- Body of an assistant's binocular that hangs from a swivel on a surgical microscope.
- Datum: swivel axis, z = 0 at the top face; eyes toward -x.
- Above: a ring held by M3 screws at (±17, ±9), with a pilot 22 across and 1.2 long. A fixed cone 68 across ends 0.3 above the face. A 3 mm stop pin stands at (-30.5, 0).
- The beam, 17 across, comes down the axis. A 20 mm prism turns it to -x at z = -12.7, and two rhomb prisms, 10 wide and 14 high, part it.
- Two eyepiece housings swing on grooved cells, 23 across and 13 long, at x = -62, y = ±12.5, z = -12.7. The grooves, 4.1 wide and 1.1 deep, lie at x = -57.
- An 8 mm spindle runs along y at x = -86, z = 46.3; its nuts come within 9 of the middle. They carry forks that hang between x = -61.7 and -55.7 and lead a pin in each housing. An M3 drag screw from the front enters a groove at the spindle's middle.
- Must be closed against dust.
- 120 a year.

The prisms and both eyepiece bearings must stay aligned, so one aluminium piece holds them all. I mill its hollow profile right through from both sides: the cutter reaches everything, the glass goes in from the ends, and plates close them. The drum is 68 mm wide with 2.5 mm walls, and the front plate 82 mm wide. At the beam's height the hollow stops 1 mm short of the front plate. If it ran right up to it, the end plates would have no rim to sit on there, and their 0.2 mm clearance would leave a slit about 9.5 mm long at each end. As it is, they overlap the rim by 0.8 mm and shut out the dust. The hollow's corners have a radius of 3.5 mm, which leaves the rhombs their room and lets a 6 mm cutter mill them, 34 mm deep from each side.

The roof is 5.5 mm thick for the M3 threads and thins to 2.7 mm over the prism, which is bonded there, and to 1.2 mm where the ring's pilot sinks in. The rhombs stand on a shelf under the beam.

The cells turn in 23.03 mm bores, bored side by side from the front where the front plate is thickened to 14 mm. Only 2 mm of metal separates them, and I use that: one 4 mm pin pressed up between them lies in both grooves and keeps both housings on.

A post 18 mm wide rises in front of the cone to carry the spindle, and its sides stop the nuts at the closest spacing. Black paint finishes it.

CAD program (build123d, mm):

```python
"""Viewer body. The assistant's black drum, -x toward the eyes. Here z = 0 lies on the swivel's axis, 34.7 below the top face. Its prism hangs under the roof and the rhombs stand on a shelf; two cheeks shut its ends."""

import math
from build123d import *

DOWEL_HOLES = {3: (2.97, 3.02), 4: (3.97, 4.02), 6: (5.97, 6.02)}  # tight, and sliding
OPTIC_X = -35
STEREO_BASE = 25
BEAM_D = 17
CUBE = 20
TUBE_HALF = 41
EYE_RANGE = (55, 75)
PORRO = (18, 16)
VIEWER_CONE_Z = (35, 74, 87)
VIEWER_BEAM = (-62, 22)
VIEWER_HALF = 34
Y = Vector(0, 1, 0)
Z = Vector(0, 0, 1)


def polar(r, angle, centre=(0, 0)):
    return (centre[0] + r * math.cos(math.radians(angle)), centre[1] + r * math.sin(math.radians(angle)))


def grid(dx, dy, centre=(0, 0)):
    return [(centre[0] + a * dx / 2, centre[1] + b * dy / 2) for a in (-1, 1) for b in (-1, 1)]


def at_z(points, z):
    return [(x, y, z) for x, y in points]


def belted(*discs, inset=0):
    """The outline that a belt takes anticlockwise round discs (x, y, r); it passes inside a negative one, and turns sharply at r = 0."""
    discs = [(Vector(x, y), r - inset) for x, y, r in discs]
    normals, edges = [], []
    for (a, ra), (b, rb) in zip(discs, discs[1:] + discs[:1]):
        way, slope = (b - a).normalized(), max(-1, min(1, (ra - rb) / (b - a).length))
        normals.append(way * slope + Vector(way.Y, -way.X) * math.sqrt(1 - slope**2 if abs(slope) < 1 - 1e-9 else 0))
    for k, (centre, r) in enumerate(discs):
        came, goes, (after, r_after) = normals[k - 1], normals[k], discs[(k + 1) % len(discs)]
        turn = math.degrees(math.atan2(came.cross(goes).Z, came.dot(goes)))
        turn = turn % 360 if r > 0 else -(-turn % 360)
        if r:
            edges.append(Edge.make_three_point_arc(centre + came * r, centre + came.rotate(Axis.Z, turn / 2) * r, centre + goes * r))
        if (after + goes * r_after - centre - goes * r).length > 1e-4:
            edges.append(Edge.make_line(centre + goes * r, after + goes * r_after))
    return Face(Wire(edges))


def rounded(*corners):
    """A polygon, anticlockwise, whose corners (x, y, r) are rounded."""
    discs = []
    for before, (x, y, r), after in zip(corners[-1:] + corners[:-1], corners, corners[1:] + corners[:1]):
        u, v = (Vector(*before[:2]) - Vector(x, y)).normalized(), (Vector(*after[:2]) - Vector(x, y)).normalized()
        centre = Vector(x, y) + (u + v) * (r / abs(u.cross(v).Z))
        discs.append((centre.X, centre.Y, r if u.cross(v).Z < 0 else -r))
    return belted(*discs)


def oblong(x0, x1, y0, y1, r=0):
    return rounded((x0, y0, r), (x1, y0, r), (x1, y1, r), (x0, y1, r))


def disc(d, centre=(0, 0)):
    return Face(Wire.make_circle(d / 2, Plane((*centre, 0))))


def blended(r, *shapes, less=()):
    """Shapes joined, with the inside corners that a cutter leaves; with a negative r, a pocket whose own corners are round."""
    with BuildSketch() as joined:
        add(shapes)
        if less:
            add(less, mode=Mode.SUBTRACT)
    return Face(joined.face().outer_wire().offset_2d(r).offset_2d(-r))


def slab(sketch, z0, z1, mode=Mode.ADD, plane=Plane.XY, taper=0):
    """Extrudes a sketch of that plane from z0 to z1."""
    extrude(plane.offset(z0).location * sketch, abs(z1 - z0), dir=plane.z_dir * math.copysign(1, z1 - z0), taper=taper, mode=mode)


def pocket(sketch, z0, z1, plane=Plane.XY):
    slab(sketch, z0, z1, Mode.SUBTRACT, plane)


def holes(points, out, d, depth):
    """Holes from points of a face that looks along out."""
    add([Solid.make_cylinder(d / 2, depth, Plane(p, z_dir=-out)) for p in points], mode=Mode.SUBTRACT)


SIDEWAYS = Plane.XZ  # sketches of (x, z), extruded toward -y
ENDWAYS = Plane.YZ  # sketches of (y, z), extruded toward +x
CHANNELS = [(OPTIC_X, s * STEREO_BASE / 2) for s in (-1, 1)]
SPINDLE_AT, SPINDLE_HALF, NUT_HALF, EYE_PIN, FORK_X = (24, 59), 50, 10, (34, 25), (-6.3, -0.3)  # EYE_PIN: its radius, and its angle from the eyepiece
EYE_OFFSET, CELL_D, CELL_L, CELL_PIN_X = PORRO[0] * math.sqrt(2), 23, 13, -5
FRONT_T, FRONT_Z, CELL_BORE, CELL_FACE = 14, (-15, 30), CELL_D + 0.03, -0.05  # the plate that carries the housings
VIEWER_EYES = Pos(VIEWER_BEAM[0], 0, VIEWER_BEAM[1]) * Rot(0, 0, 180)


def eye_swing(spacing):
    """How far the housings are swung up from level."""
    return math.degrees(math.acos((spacing - STEREO_BASE) / 2 / EYE_OFFSET))


def eye_pin_at(spacing):
    """As (y, z)."""
    return polar(EYE_PIN[0], eye_swing(spacing) + EYE_PIN[1], (STEREO_BASE / 2, 0))


FORK_TRAVEL = (round(eye_pin_at(EYE_RANGE[0])[0]), SPINDLE_HALF - NUT_HALF)  # a nut from the middle: at the post, and at the knob
POST_HALF = FORK_TRAVEL[0] - NUT_HALF


def binocular_front(place):
    """The part of a binocular's body that carries the prism housings and, on a post above them, the spindle."""
    across, along = Plane(place * ENDWAYS.location), Plane(place * SIDEWAYS.location)
    post = oblong(-POST_HALF, POST_HALF, 0, 40)
    slab(blended(5.5, oblong(-TUBE_HALF, TUBE_HALF, *FRONT_Z, 9), post), -FRONT_T, FORK_X[0] - 0.3, plane=across)
    slab(blended(5.5, belted(*[(y, 0, 14.5) for _, y in CHANNELS]), post), -FRONT_T, CELL_FACE, plane=across)
    slab(blended(5.5, oblong(-FRONT_T, CELL_FACE, 10, 48), belted((-6, 49, 8), (*SPINDLE_AT, 8))), -POST_HALF, POST_HALF, plane=along)


def binocular_bores(place, beam_d, beam_depth):
    """The lens cells' bearings with the beams' holes behind them, and the spindle's bearing with the thread of its drag screw."""
    across, along, (x, z) = Plane(place * ENDWAYS.location), Plane(place * SIDEWAYS.location), SPINDLE_AT
    for _, y in CHANNELS:
        pocket(disc(CELL_BORE, (y, 0)), -CELL_L - 0.3, 0, across)
        pocket(disc(beam_d, (y, 0)), -beam_depth, 0, across)
    pocket(disc(8.05, SPINDLE_AT), -SPINDLE_HALF, SPINDLE_HALF, along)
    pocket(disc(3, (0, z)), x, x + 9, across)


VIEWER_TOP = VIEWER_CONE_Z[0] - 0.3
SWIVEL_STOP_R = 30.5
SWIVEL_BOLTS = grid(34, 18)
RHOMB = (10, 14)
VIEWER_BOLTS = [(-36, 9), (-16, -21)]
VIEWER_FRONT = VIEWER_BEAM[0] + FRONT_T


def viewer_outline(inset=0):
    return belted((VIEWER_FRONT + 8, VIEWER_TOP - 8, 8), (VIEWER_FRONT + 20, 4, 20), (-8, -6, 32), (18, VIEWER_TOP - 15, 15), inset=inset)


beam, high, half = VIEWER_BEAM[1], RHOMB[1] / 2, CUBE / 2
inside = [viewer_outline(2.5) & oblong(-60, 60, -60, beam + high + 0.2), oblong(VIEWER_FRONT + 1, 0, beam - high, beam + high + 0.2), oblong(-half - 5, half + 5, 0, beam + half)]  # the 1 is a rim for the cheeks
stays = [oblong(-60, -31, beam - 18, beam - high), belted((*VIEWER_BOLTS[1], 4), (-22, -38, 2))]
with BuildPart() as body:
    plate = oblong(VIEWER_FRONT - 4, VIEWER_FRONT, beam, VIEWER_TOP + 8)
    slab(blended(4.5, viewer_outline(), plate, oblong(VIEWER_FRONT, VIEWER_FRONT + 20, beam + FRONT_Z[0], VIEWER_TOP)) & oblong(VIEWER_FRONT, 60, -60, 60), -VIEWER_HALF, VIEWER_HALF, plane=SIDEWAYS)
    pocket(blended(-3.5, *inside, less=stays), -VIEWER_HALF, VIEWER_HALF, SIDEWAYS)
    binocular_front(VIEWER_EYES)
    binocular_bores(VIEWER_EYES, 2 * high, FRONT_T + 4)
    holes([(VIEWER_BEAM[0] - CELL_PIN_X, 0, beam + FRONT_Z[0])], -Z, DOWEL_HOLES[4][0], 28)
    holes([(0, 0, VIEWER_TOP)], Z, 22.05, 1.5)
    for points, d in (([(0, 0)], BEAM_D), (SWIVEL_BOLTS, 3), ([(-SWIVEL_STOP_R, 0)], DOWEL_HOLES[3][0])):
        holes(at_z(points, VIEWER_TOP), Z, d, VIEWER_TOP - beam - high)
    for side in (-1, 1):
        holes([(x, side * VIEWER_HALF, z) for x, z in VIEWER_BOLTS], Y * side, 3, 8)

result = body.part
```
